To centre a microscope head by hand, a saddle slides 5 mm each way in x on this fixed part, which stands on the front of an upright plate; the saddle, lift and head weigh about 7.5 kg, up to 100 mm in front. From the part's centre on the plate, M6 screws come through at x ±25, z ±22 and 5 mm dowels at x ±30, z 0; the sliding face lies 24.5 mm forward, and the saddle's 60 degree dovetail is 47.9 mm wide at its root, 7.6 mm deep and 90 mm long. Four M4 screws that hold the lift, with 7 mm heads, must be reachable from behind at x ±17, z ±39.5 wherever the saddle stands, and end plates are screwed on 8 mm in front of the plate at z ±12. It's for indoor use, 40 a year, and play must be adjustable.

Weight should rest on a solid flank, so the groove's lower side is cut directly in the block, and the room for an adjustable gib, 4.8 mm, is on top. Three M4 screws from above press the gib.

The overhang gives 7.5 x 9.81 x 0.1 = 7.4 N m, about 150 N at each edge of a 48 mm dovetail. Below, that is spread over 90 mm and is little for 6061-T6. Above, it goes through the gib, whose 60 degree flank turns it into 150 x tan 60° = 260 N upward, or 87 N on each of the three M4 screws, which is little too.

The block is 100 x 96 x 24.5 mm. The 8 mm deep groove leaves 16.5 mm behind it for M6 threads 12 mm deep and for the pressed dowels. Four slots, 9 mm wide, follow the saddle's 10 mm travel, so a key always reaches the lift's screws. M4 threads in both ends take the end plates. It is milled, with both flanks cut from one zero to keep them parallel, and anodised.

The part in CadQuery (millimetres):

```python
"""Centring base. x and z run from the part's centre, y to the rear; the plate's front is at y 129."""

from math import radians, tan
import cadquery as cq

PITCH = {2: 0.4, 2.5: 0.45, 3: 0.5, 4: 0.7, 5: 0.8, 6: 1}
CLEARANCE = {2: 2.4, 2.5: 2.9, 3: 3.4, 4: 4.5, 5: 5.5, 6: 6.6}
DOWEL_PRESS = 4.98
DOWEL_L = 16
PLATE_FRONT = 129
LIFT_SCREWS = (17, 39.5)
LIFT_ACCESS = 9
CENTRING_HALF, CENTRING_H, CENTRING_TRAVEL, CENTRING_FACE = 50, 96, 10, 104.5
CENTRING_TAIL = (24, 8)
CENTRING_SCREWS = (25, 22)
CENTRING_DOWEL = 30
END_SCREWS = (121, 12)
DOVETAIL_ANGLE = 60
GIB_GAP, CENTRING_GIB = 0.3, (4.5, 4, 32, 4, 1.5)  # a gib's thickness; its screws' thread, spacing and depth in the groove; the depth of their seats


def pair(*values):
    """Each value with its mirror image."""
    return sorted({sign * v for v in values for sign in (-1, 1)})


def drill(body, face, places, d, depth):
    return body.copyWorkplane(face).pushPoints(places).hole(d, depth)


def tap(body, face, places, m, depth):
    """A blind thread, drilled two pitches deeper."""
    body = drill(body, face, places, m, depth)
    return drill(body, face, places, m - PITCH[m], depth + 2 * PITCH[m])


def ream(body, face, places, d, depth):
    """A blind hole for a dowel, drilled 1 deeper."""
    body = drill(body, face, places, d, depth)
    return drill(body, face, places, round(d - 0.2, 1), depth + 1)


def dovetail(half, depth):
    """The half width at the wide end of a dovetail."""
    return half + depth / tan(radians(DOVETAIL_ANGLE))


depth = PLATE_FRONT - CENTRING_FACE
base = cq.Workplane("XY", origin=(0, CENTRING_FACE, 0)).box(
    2 * CENTRING_HALF, depth, CENTRING_H, centered=(True, False, True)
)

# The dovetail groove is wider on one side, by the gib and the gap behind it.
half, tail_depth = CENTRING_TAIL
wider = CENTRING_GIB[0] + GIB_GAP
groove = (
    cq.Workplane("ZY", origin=(CENTRING_HALF, CENTRING_FACE, 0))
    .polyline([
        (-half, 0),
        (half + wider, 0),
        (dovetail(half, tail_depth) + wider, tail_depth),
        (-dovetail(half, tail_depth), tail_depth),
    ])
    .close()
    .extrude(2 * CENTRING_HALF)
)
base = base.cut(groove)

# The tower's screws and dowels; places on this face are (z, x).
rear = cq.Workplane("ZX", origin=(0, PLATE_FRONT, 0))
tower_holes = [(z, x) for x in pair(CENTRING_SCREWS[0]) for z in pair(CENTRING_SCREWS[1])]
tower_dowels = [(0, x) for x in pair(CENTRING_DOWEL)]
base = tap(base, rear, tower_holes, 6, 12)
base = ream(base, rear, tower_dowels, DOWEL_PRESS, DOWEL_L / 2)

# The way of the lift's screws and their key, wherever the centring slide stands.
lift_access = (
    cq.Workplane("XZ", origin=(0, PLATE_FRONT, 0))
    .rarray(2 * LIFT_SCREWS[0], 2 * LIFT_SCREWS[1], 2, 2)
    .slot2D(CENTRING_TRAVEL + LIFT_ACCESS, LIFT_ACCESS)
    .extrude(depth)
)
base = base.cut(lift_access)

# The gib's screws
top = cq.Workplane("XY", origin=(0, 0, CENTRING_H / 2))
screws = [(x, CENTRING_FACE + CENTRING_GIB[3]) for x in pair(0, CENTRING_GIB[2])]
base = drill(base, top, screws, 4, CENTRING_H / 2 - CENTRING_TAIL[0])
base = drill(base, top, screws, CLEARANCE[4], 7)

# The end screws
left = cq.Workplane("ZY", origin=(-CENTRING_HALF, END_SCREWS[0], 0))
right = cq.Workplane("YZ", origin=(CENTRING_HALF, END_SCREWS[0], 0))
base = tap(base, left, [(z, 0) for z in pair(END_SCREWS[1])], 4, 10)
base = tap(base, right, [(0, z) for z in pair(END_SCREWS[1])], 4, 10)

result = base
```
